- Main body of a hydraulic test point. It stays in a machine's port and houses a valve. Heights are from the port face.
- Port: G3/8, usable 14 mm deep; 80 N m, 22 mm spanner, up to 24 kN clamp.
- Pressed-on collar: bore 19 mm (0/−0.026 after plating), outside 21.8 mm, height 0 to 3; a soft seal fills its lowest 1.2 mm.
- Valve insert: M10x1 from 13 to 22.5; flange lands at 24.5. Its 6.7 mm spigot ends at 5.7, with a 1 mm O-ring (8.7 mm across) and back-up ring below a shoulder at 8.1.
- Valve spring: 4.4 mm outside, foot at 3.
- Hose and cap: M16x2, ending at 24.5.
- Rubber ring, 12.5 x 2.5 mm, directly under that thread; the cap's 17.1 mm skirt squeezes it.
- Loose tether plate, hole 16.1 mm, below the ring.
- 630 bar oil, outdoors. 50,000 a year.

The spanner size sets the stock: 22 mm hexagon bar of free-cutting steel 11SMnPb30, turned in two chuckings and zinc plated. The stud is 12 mm long, with a 14.8 mm undercut where 24 kN gives 142 MPa.

The insert's O-ring must pass the tapped thread unhurt. The gland is therefore 8.3 mm, narrower than the thread's 9 mm core, with a 20° cone leading in. It lies inside the hexagon, where 630 bar gives only about 84 MPa of hoop stress. The thinner neck above stays dry.

Below the gland, a 5 mm chamber guides the spring on a step round the 2 mm inlet.

The neck is 13 mm, leaving 1.5 mm of wall outside the M10 thread. A 14.6 mm bead on it keeps the rubber ring up under the coupling thread, and still lets the tether plate's hole pass. The seat for the collar is 19.01 mm, +0.026/0 after plating, so the fit is always tight.

CAD program (CadQuery, mm):

```python
"""Body; heights are from the end of the stud, 12 mm below the port face."""

from math import radians, tan
import cadquery as cq

STUD_D = 16.66
STUD_L = 12
STUD_CHAMFER = 1
UNDERCUT_D, UNDERCUT_Z, UNDERCUT_R = 14.8, 8.4, 0.5
RECESS_D, RECESS_H = 19, 1.2  # seal recess of a form E stud, ISO 1179-2
COLLAR_D = 21.8  # the lathe cuts no face groove, so the collar round the recess is a ring pressed up to the hexagon
COLLAR_SEAT_D = RECESS_D + 0.01
BODY_AF, BODY_CORNERS_D, BODY_FACE_D = 22, 25.1, 21.4
BODY_HEX_Z, BODY_HEX_TOP = 15, 21
NECK_D, NECK_R = 13, 1.2
BEAD_D, BEAD_TOP, BEAD_LAND, BEAD_R = 14.6, 25.6, 0.3, 0.5  # keeps the anti-vibration ring up under the thread
NECK_TOP = 27.6
COUPLING_D = 16
COUPLING_CHAMFER, BODY_TOP = 1.3, 36.5
INLET_D, INLET_MOUTH, CHAMBER_D, SPRING_Z = 2, 3, 5, 15
INSERT_D, INSERT_PITCH, TAPPED_Z, CORE_Z = 10, 1, 23, 21.4  # M10x1
GLAND_D = 8.3
GLAND_Z = 17.5
CORE_D = INSERT_D - INSERT_PITCH
SEAL_LEAD = 20  # degrees to the axis, on the cones that lead into an O-ring or its bore


def rise(d1, d2, angle):
    """Height of a cone between two diameters, at an angle to the end face."""
    return abs(d1 - d2) / 2 * tan(radians(angle))


def lead(d1, d2):
    """Length of a seal's lead-in cone between two diameters."""
    return rise(d1, d2, 90 - SEAL_LEAD)


BODY_STUD = [
    (STUD_D - 2 * STUD_CHAMFER, 0), (STUD_D, STUD_CHAMFER), (STUD_D, UNDERCUT_Z - rise(STUD_D, UNDERCUT_D, 45)),
    (UNDERCUT_D, UNDERCUT_Z, UNDERCUT_R), (UNDERCUT_D, STUD_L + RECESS_H, UNDERCUT_R), (COLLAR_SEAT_D, STUD_L + RECESS_H),
    (COLLAR_SEAT_D, BODY_HEX_Z), (COLLAR_D, BODY_HEX_Z), (BODY_CORNERS_D, BODY_HEX_Z + rise(BODY_CORNERS_D, COLLAR_D, 20))]
BODY_NECK = [
    (BODY_CORNERS_D, BODY_HEX_TOP - rise(BODY_CORNERS_D, BODY_FACE_D, 30)), (BODY_FACE_D, BODY_HEX_TOP), (NECK_D, BODY_HEX_TOP, NECK_R),
    (NECK_D, BEAD_TOP - BEAD_LAND - rise(BEAD_D, NECK_D, 45), BEAD_R), (BEAD_D, BEAD_TOP - BEAD_LAND), (BEAD_D, BEAD_TOP),
    (NECK_D, BEAD_TOP, BEAD_R), (NECK_D, NECK_TOP, NECK_R), (COUPLING_D, NECK_TOP + rise(COUPLING_D, NECK_D, 45)),
    (COUPLING_D, BODY_TOP - COUPLING_CHAMFER), (COUPLING_D - 2 * COUPLING_CHAMFER, BODY_TOP)]
BODY_GLAND = [(GLAND_D, GLAND_Z), (GLAND_D, CORE_Z - lead(CORE_D, GLAND_D)), (CORE_D, CORE_Z), (CORE_D, BODY_TOP)]


def half_section(outline):
    """The half section between an outline and the axis."""
    start = (0, outline[0][1])
    section = cq.Sketch().polygon([start, *[(d / 2, z) for d, z, *_ in outline], (0, outline[-1][1]), start])
    for d, z, radius in (corner for corner in outline if len(corner) == 3):
        section.reset().vertices(cq.selectors.NearestToPointSelector((d / 2, z, 0))).fillet(radius)
    return section.reset()


def turned(outline):
    """The solid of revolution of an outline about the Z axis."""
    return cq.Workplane("XZ").placeSketch(half_section(outline)).revolve(360, (0, 0, 0), (0, 1, 0))


hexagon = (
    cq.Workplane("XY")
    .polygon(6, BODY_AF, circumscribed=True)
    .extrude(BODY_TOP)
    .rotate((0, 0, 0), (0, 0, 1), 30)
)

body = turned(BODY_STUD + BODY_NECK).intersect(hexagon).cut(turned(BODY_GLAND))
body = body.faces(">Z").workplane().hole(INSERT_D, BODY_TOP - TAPPED_Z)
body = body.faces(">Z").workplane().hole(CHAMBER_D, BODY_TOP - SPRING_Z)
body = body.faces("<Z").workplane().cskHole(INLET_D, INLET_MOUTH, 90)

result = body
```
